- Fixed piston of a mini pump; the barrel slides over it. It holds both the inlet and the outlet valve.
- Datum: rear face; depths run forward, towards the pressure side.
- Barrel bore: 19.2 mm. Drawn right out, the barrel stops with its guide bush, a ring 13.2 mm wide inside and 18.5 mm outside, on the piston's rear face: up to 200 N.
- Inlet: a 16 x 2 O-ring, dragged to and fro by the barrel, must seal when the barrel is pushed and let air past when it is pulled.
- Tube behind it: 10 mm shoulder at 0; O-ring at 0.8 to 2.4 mm that needs an 8.2 mm bore; M8 x 1 thread to 11 mm; 6 mm tip to 15.4 mm with a cross hole for the air.
- Outlet: a rubber disc, 5.6 x 1 mm, lifts 0.8 mm against that tip.
- Barrel's cap, closed: hollow 14 mm wide from 6.8 to 17 mm, narrowing to 9 mm at 19.3 mm. It can come 0.3 mm closer. Fill it well, as leftover air is wasted.
- 5.5 bar; 100,000 a year.

One loose ring does the inlet's work if its groove is longer than its cord. The groove is 2.8 mm long, so the ring floats 0.8 mm. Its floor is 14.4 mm across, clear of the ring. Pulled forward, the ring rests on a flange with two 4 mm notches, and air passes beneath it. Pushed back, it seals on the plain rear flange. The flanges are 18.9 mm, 0.15 mm clear of the barrel a side.

The nose reaches 18.7 mm forward and is 13.2 mm wide near its end, so it nearly fills the cap's hollow. Inside, the disc's seat lies at 17.2 mm round a 2.4 mm airway, which leaves the disc its 0.8 mm under the tube's tip.

Air pushes the piston onto the tube's shoulder with 0.55 × (290 − 53) = 130 N, as the air behind the open disc pushes back over the 8.2 mm bore. That spares the thread on the push, but not on the pull: the barrel's 200 N at full draw and 0.55 × 53 = 29 N from the air held in the tube make 229 N. Some 7 mm of thread engages; half its cylinder, π × 8 × 7 / 2 = 88 mm², takes 2.6 MPa in shear, and acetal yields near 35 MPa, so it holds. I mould it in acetal, then tap it and skim the flanges, where flash would leak. The notches also take a pin spanner.

CAD program (OpenSCAD, mm):

```openscad
// Piston. Its ring touches only the barrel, clear of the groove's floor, and seals on the rear flange.

$fn = 96;
eps = 0.01;

TUBE_PITCH = 1;
GROOVE_W = 1.6;
JOINT_BORE = 8.2;
PISTON_D = 18.9;
PISTON_L = 18.7;
PISTON_NOSE = 13.2;
PISTON_THREAD = 8;
REAR_FLANGE = 2;
RING_GROOVE = 2.8;
FRONT_FLANGE = 1.5;
RING_FLOOR = 14.4;
DISC_T = 1;
DISC_LIFT = 0.8;
AIRWAY = 2.4;
TUBE_STUB = 15.4;
TIP_L = 4.4;
LAND = 0.8;
STUB_THREAD = [TIP_L - TUBE_STUB, -LAND - GROOVE_W];
DISC_SEAT = -TUBE_STUB - DISC_LIFT - DISC_T;

// Revolves an outline of [place, diameter] points about the X axis.
module turned(outline) {
    rotate([0, 90, 0])
        rotate_extrude()
            polygon([for (p = outline) [p[1] / 2, p[0]]]);
}

stock = 0;
hole = PISTON_THREAD;

rear = -REAR_FLANGE - stock;
front = -REAR_FLANGE - RING_GROOVE;
rim = PISTON_D + 2 * stock;
face = front - FRONT_FLANGE;
start = STUB_THREAD[0];
end = STUB_THREAD[1];
core = PISTON_THREAD - TUBE_PITCH;
notch_y = RING_FLOOR / 2 + 0.1 + 4 / 2;

module piston() {
    difference() {
        turned([
            [0, 0], [0, rim], [rear, rim], [rear, RING_FLOOR],
            [front, RING_FLOOR], [front, rim], [face, rim],
            [face, PISTON_NOSE + 0.3], [2.2 - PISTON_L, PISTON_NOSE],
            [-PISTON_L, 8.6], [-PISTON_L, 0]
        ]);

        // Lead-in, seal bore, thread, and the check disc's pocket and seat
        turned([
            [eps, 0], [eps, JOINT_BORE + 0.8], [0, JOINT_BORE + 0.8],
            [-LAND, JOINT_BORE], [end, JOINT_BORE], [end - 0.3, hole],
            [start - 1.5, hole], [start - 2, core],
            [DISC_SEAT, core], [DISC_SEAT, AIRWAY],
            [-PISTON_L - eps, AIRWAY], [-PISTON_L - eps, 0]
        ]);

        // Inlet notches in the front flange; they also take a pin spanner
        for (y = [notch_y, -notch_y])
            translate([face - eps, y - 4 / 2, -4 / 2])
                cube([FRONT_FLANGE + 2 * eps, 4, 4]);
    }
}

piston();
```
